- Upper deck of a racing quadcopter: it ties four arms together and carries a strapped-on battery, up to 35 mm wide, and a camera. Together they weigh 350 g and press with up to 20 N.
- Positions are from the centre of the four rotors, x left, y toward the tail. The rotor axes are at (±124.5, ±108.3).
- The arms offer M3 threads, flush under the deck, at (±35.0, ±62.8) and (±28.6, ±78.8).
- Small horns on each arm rise beside the deck's edge, 94.9 mm from the rotor axis measured along the arm. The arms lie 22° off the x axis.
- A nose plate's tab, 31 x 1.6 mm, comes up at y = -99.
- A receiver stands 4.8 mm below the deck, and its aerials run there too.
- The battery strap is 20 mm wide.
- Outdoor use; 2,000 a year.

Aerials run beneath this deck, so it must not screen them. That favours glass epoxy over carbon. FR4 sheet is routed to the outline with no tooling of its own.

The worst case is 20 N midway between the arm screws, 126 mm apart: 630 N mm. Between the slots there about 50 mm of width is left, so 2 mm sheet sees 630 / (50 x 2² / 6) = 19 MPa. It sags about 1 mm, well short of the receiver.

The edges at the arms run nearly square to each arm, 95.1 to 95.4 mm from the rotor axis, so the plate drops in between the horns. Six long slots, the shortest about 32 mm, take the strap at several places along the deck. The four at x = ±21.5 leave 40 mm between their inner faces for the battery. The nose slot is 31.3 x 1.9 mm, which gives the tab 0.3 mm of play. Screw holes are 3.2 mm.

CAD program (CadQuery, mm):

```python
"""Top plate."""

from math import atan2, cos, degrees, hypot, radians, sin
import cadquery as cq

WHEELBASE = 330
ROTOR_BEARING = 41  # of each rotor axis from the cross axis
ARM_SWEEP = 22
ROTOR_X = WHEELBASE / 2 * cos(radians(ROTOR_BEARING))
ROTOR_Y = WHEELBASE / 2 * sin(radians(ROTOR_BEARING))
ROTORS = {"front left": (1, -1, -1, 106), "front right": (-1, -1, 1, 107), "rear right": (-1, 1, -1, 79), "rear left": (1, 1, 1, 75)}
TOP_T = 2
BOARD_T = 1.6
SCREW_HOLE = 3.2
CORNER_R = 1.2
TOP_OUTLINE = [(10, -107.5), (11.5, -106.5), (23.5, -106.5), (24.5, -102), (29.5, -100.5), (29.5, -83.5), (32.5, -82), (40.5, -61.5), (39.5, -58),
               (29.5, -56), (32, -38), (34.5, -31), (34.5, 15), (36.5, 25), (29.5, 35), (29.5, 58), (39, 59.5), (40, 63), (32, 83.5), (29, 85.5),
               (17, 85.5), (12.5, 88.5)]
STRAP_SLOTS = [((21.5, 31), (21.5, 60), 2.8), ((21.5, -27.5), (21.5, -57.5), 2.8)]  # from, to, width
TOP_SIDE_SLOTS = STRAP_SLOTS + [((17.5, -20), (17.5, 13), 3), ((16, 67), (16, 81.5), 2.4), ((20.5, 70.5), (25.5, 70.5), 2.4)]
TOP_MIDDLE_SLOTS = [((0, -35.5), (0, -4.5), 3.4), ((-5, -73), (5, -73), 5.6)]
TIE_SLOT_YS, TIE_SLOT_HALF, TIE_SLOT_W = (20.5, 26.5, 36.5, 42.5), 5.6, 1.8
VENT_FROM, VENT_TO, VENT_W, VENT_PITCH, VENTS = (6.5, -5), (11.5, -0.5), 3, 9.2, 4
TOP_SIDE_HOLES = [(11.3, 25.5, 3), (25.5, 1.5, 3), (20, -96, 3)]  # x, y, diameter
TOP_MIDDLE_HOLES = [(0, 79, 9), (0, -86, 10), (0, -105, 2.5)]
OCTAGON_Y, OCTAGON_R = 61.5, 6.8
CAMERA_Y = -99
TAB_HALF = 15.5
TAB_PLAY, TAB_RELIEF = 0.3, 1.2  # the slot for the nose plate's tab ends square, with a relief across each end
UPPER_SCREW_U = -100
SCREW_W = 8.6


def both_sides(half):
    """A closed outline from its left half."""
    return half + [(-x, y) for x, y in reversed(half)]


def paired_slots(slots):
    return [((s * a[0], a[1]), (s * b[0], b[1]), w) for a, b, w in slots for s in (1, -1)]


def arm_place(side, end):
    return cq.Location((side * ROTOR_X, end * ROTOR_Y, 0), (0, 0, end * (90 - side * (90 - ARM_SWEEP))))


ARMS = [arm_place(side, end) for side, end, *_ in ROTORS.values()]


def point(place, x, y, z):
    return tuple(round(v, 3) for v in (place * cq.Location((x, y, z))).toTuple()[0])


def root_screws(u):
    return [point(arm, u, w, 0)[:2] for arm in ARMS for w in (SCREW_W, -SCREW_W)]


TOP_SLOTS = (paired_slots(TOP_SIDE_SLOTS + [((VENT_FROM[0], VENT_FROM[1] - k * VENT_PITCH), (VENT_TO[0], VENT_TO[1] - k * VENT_PITCH), VENT_W) for k in range(VENTS)])
             + TOP_MIDDLE_SLOTS + [((-TIE_SLOT_HALF, y), (TIE_SLOT_HALF, y), TIE_SLOT_W) for y in TIE_SLOT_YS])
TOP_HOLES = [(s * x, y, d) for x, y, d in TOP_SIDE_HOLES for s in (1, -1)] + TOP_MIDDLE_HOLES + [(x, y, SCREW_HOLE) for x, y in root_screws(UPPER_SCREW_U)]


def slot_cutter(start, end, width):
    dx, dy = end[0] - start[0], end[1] - start[1]
    return (
        cq.Workplane("XY")
        .center((start[0] + end[0]) / 2, (start[1] + end[1]) / 2)
        .slot2D(hypot(dx, dy) + width, width, degrees(atan2(dy, dx)))
        .extrude(TOP_T)
    )


def tab_slot_cutter():
    length, width = 2 * TAB_HALF + TAB_PLAY, BOARD_T + TAB_PLAY
    return (
        cq.Workplane("XY")
        .center(0, CAMERA_Y)
        .rect(length, width)
        .extrude(TOP_T)
        .rarray(length - TAB_RELIEF, 1, 2, 1)
        .slot2D(width + TAB_RELIEF, TAB_RELIEF, 90)
        .extrude(TOP_T)
    )


plate = (
    cq.Workplane("XY")
    .polyline(both_sides(TOP_OUTLINE))
    .close()
    .extrude(TOP_T)
    .edges("|Z")
    .fillet(CORNER_R)
)

octagon = (
    cq.Workplane("XY")
    .center(0, OCTAGON_Y)
    .polygon(8, 2 * OCTAGON_R)
    .extrude(TOP_T)
    .edges("|Z")
    .fillet(CORNER_R)
)
plate = plate.cut(octagon)
for slot in TOP_SLOTS:
    plate = plate.cut(slot_cutter(*slot))
plate = plate.cut(tab_slot_cutter())
for x, y, d in TOP_HOLES:
    plate = plate.cut(cq.Workplane("XY").center(x, y).circle(d / 2).extrude(TOP_T))

result = plate
```
